This is the rear half of a hose coupling's housing. It joins the front body to the hose and carries the valve's fixed stem and spring in the coolant stream. Distances run from the coupling's front valve face toward the hose.

- Body: 14.1 mm tube with a 1 mm cord O-ring at 8.1 to 9.6 mm (groove floor 12.7 mm); M14x1 male thread from 12 mm; end face stops at 17.7 mm.
- Turning sleeve: 16.5 mm bore, ending at 13 mm. Its inner rib, 14.7 mm bore, ends at 7.05 mm and needs a stop just behind it.
- Stem: 4.2 mm shoulder seated at 28.2 mm, 3.12 mm pilot, M3 thread to 33.5 mm. It pulls forward with 596 N.
- Spring: 10.6 mm outside, 8.2 mm inside, seated at 28.2 mm.
- Hose: M16x1 from 24.4 to 31.5 mm; 74° cone from 14.4 to 8.8 mm, tip at 36.7 mm; 8 mm bore. Nut at 20 N m, secured by 0.8 mm wire.

Leave 20 mm² for inhibited glycol at up to 60 bar. Stay within 22 mm across. 5,000 a year.

Stem and spring need a seat that coolant can pass, so I leave a 5 mm web across the bore. Ports must fit between the 4.2 mm shoulder and the 8 mm hose bore. Eight of 1.8 mm on a 6.1 mm circle do, and give 20.4 mm². A reamed 3.2 mm hole centres the stem ahead of its M3 thread.

Hex bar in 6061-T6 gives 18 mm flats for a spanner without milling; the corners are turned to 20 mm. A 1.6 mm hole across one corner takes the wire. The neck's wall is 1.5 mm, so the nut's whole 20 N m would cause 60 MPa of shear.

In front, a 16.35 mm spigot guides the sleeve and stops its rib. Its mouth opens to 14.9 mm, wider than the O-ring, and narrows to a 14.2 mm seal bore. The internal M14 thread ends in a relief, so the body can reach its seat. Turning comes first, then the ports and wire hole, then hard anodising for wear.

The model, in FreeCAD:

```python
"""Adapter. Its z runs toward the hose from the front of the hex, 13.2 mm behind the valve face that the brief measures from."""

from math import cos, radians, sin, tan
import FreeCAD as App
import Part
from FreeCAD import Vector

EDGE = 0.2  # broken edges
LEAD, LEAD_L = 0.25, 0.6  # lead-in for the spring, a side and along
SLEEVE_BORE = 16.5
HEX_AF, HEX_D, HEX_L, HEX_CHAMFER = 18, 20, 6, 30
WIRE_HOLE_D, WIRE_HOLE_R, WIRE_HOLE_AT = 1.6, 8.7, 3.5
COLLAR_D, COLLAR_TO, NECK_D, NECK_TO, NECK_BLEND = 15.4, 7, 14, 11.2, 0.4
TAIL_THREAD = 16
THREAD_TO = 18.3
PILOT_D, TIP_D, TIP_AT, CONE, TAIL_BORE = 14.4, 8.8, 23.5, 37, 8
SPIGOT_L, SEAL_BORE, SEAL_L = 6, 14.2, 3.7
SEAL_MOUTH_D, SEAL_MOUTH_L = 14.9, 0.7  # wider than the joint O-ring
JOINT_THREAD = 14
RELIEF_W = 1.5
BODY_SEAT = 4.5
WEB_AT, WEB_T = 15, 5  # the web carries stem and spring, and backs the flare
PORTS, PORT_D, PORT_PCD = 8, 1.8, 6.1  # 20 mm2 together, all inside the tail bore and the spring's end coil
REGISTER_D, REGISTER_L, REGISTER_EDGE = 3.2, 1.2, 0.15  # reamed; centres the stem
BARREL_D = SLEEVE_BORE - 0.15
BORE = 11
STEM_THREAD = 3
WEB_TO = WEB_AT + WEB_T
HEX_BEVEL = (HEX_D - HEX_AF) / 2 * tan(radians(HEX_CHAMFER))
CONE_FROM = TIP_AT - (PILOT_D - TIP_D) / 2 / tan(radians(CONE))
ADAPTER_FRONT = [
    (BARREL_D - 2 * EDGE, -SPIGOT_L), (BARREL_D, EDGE - SPIGOT_L), (BARREL_D, 0),
    (HEX_AF, 0), (HEX_D, HEX_BEVEL)]
ADAPTER_TAIL = [
    (HEX_D, HEX_L - HEX_BEVEL), (HEX_AF, HEX_L),
    (COLLAR_D, HEX_L), (COLLAR_D, COLLAR_TO - EDGE), (COLLAR_D - 2 * EDGE, COLLAR_TO), (NECK_D, COLLAR_TO),
    (NECK_D, NECK_TO), (TAIL_THREAD, NECK_TO + (TAIL_THREAD - NECK_D) / 2),
    (TAIL_THREAD, THREAD_TO - (TAIL_THREAD - PILOT_D) / 2), (PILOT_D, THREAD_TO),
    (PILOT_D, CONE_FROM), (TIP_D, TIP_AT)]
ADAPTER_BORE = [
    (SEAL_MOUTH_D, -SPIGOT_L), (SEAL_BORE, SEAL_MOUTH_L - SPIGOT_L), (SEAL_BORE, SEAL_L - SPIGOT_L),
    (JOINT_THREAD, SEAL_L - SPIGOT_L + (SEAL_BORE - JOINT_THREAD) / 2), (JOINT_THREAD, BODY_SEAT - RELIEF_W),
    (SEAL_BORE, BODY_SEAT - RELIEF_W), (SEAL_BORE, BODY_SEAT),  # thread relief
    (BORE + 2 * LEAD, BODY_SEAT), (BORE, BODY_SEAT + LEAD_L), (BORE, WEB_AT)]
ADAPTER_WEB = [
    (REGISTER_D + 2 * REGISTER_EDGE, WEB_AT), (REGISTER_D, WEB_AT + REGISTER_EDGE), (REGISTER_D, WEB_AT + REGISTER_L),
    (STEM_THREAD, WEB_AT + REGISTER_L), (STEM_THREAD, WEB_TO), (TAIL_BORE, WEB_TO), (TAIL_BORE, TIP_AT)]


def section(outside, inside):
    """The half section between two outlines."""
    return [Vector(d / 2, 0, z) for d, z in outside + inside[::-1]]


points = section(ADAPTER_FRONT + ADAPTER_TAIL, ADAPTER_BORE + ADAPTER_WEB)
profile = Part.Face(Part.makePolygon(points + points[:1]))
adapter = profile.revolve(Vector(0, 0, 0), Vector(0, 0, 1), 360)

# blend between the neck and the collar
neck_edges = [
    e for e in adapter.Edges
    if isinstance(e.Curve, Part.Circle)
    and abs(e.Curve.Radius - NECK_D / 2) < 1e-4
    and abs(e.Curve.Center.z - COLLAR_TO) < 1e-4]
adapter = adapter.makeFillet(NECK_BLEND, neck_edges)

# hexagon with corners on the x axis
corner_r = HEX_AF / 2 / cos(radians(30))
corners = [Vector(corner_r * cos(radians(a)), corner_r * sin(radians(a)), -TIP_AT) for a in range(0, 360, 60)]
hexagon = Part.Face(Part.makePolygon(corners + corners[:1])).extrude(Vector(0, 0, 2 * TIP_AT))
adapter = adapter.common(hexagon)

# locking wire hole across one corner
wire_hole = Part.makeCylinder(
    WIRE_HOLE_D / 2, 2 * HEX_AF, Vector(WIRE_HOLE_R, -HEX_AF, WIRE_HOLE_AT), Vector(0, 1, 0))
adapter = adapter.cut(wire_hole)

ports = []
for i in range(PORTS):
    a = radians(i * 360 / PORTS)
    ports.append(Part.makeCylinder(
        PORT_D / 2, WEB_T, Vector(PORT_PCD / 2 * cos(a), PORT_PCD / 2 * sin(a), WEB_AT)))
adapter = adapter.cut(ports)

result = adapter.removeSplitter()
Part.show(result)
```
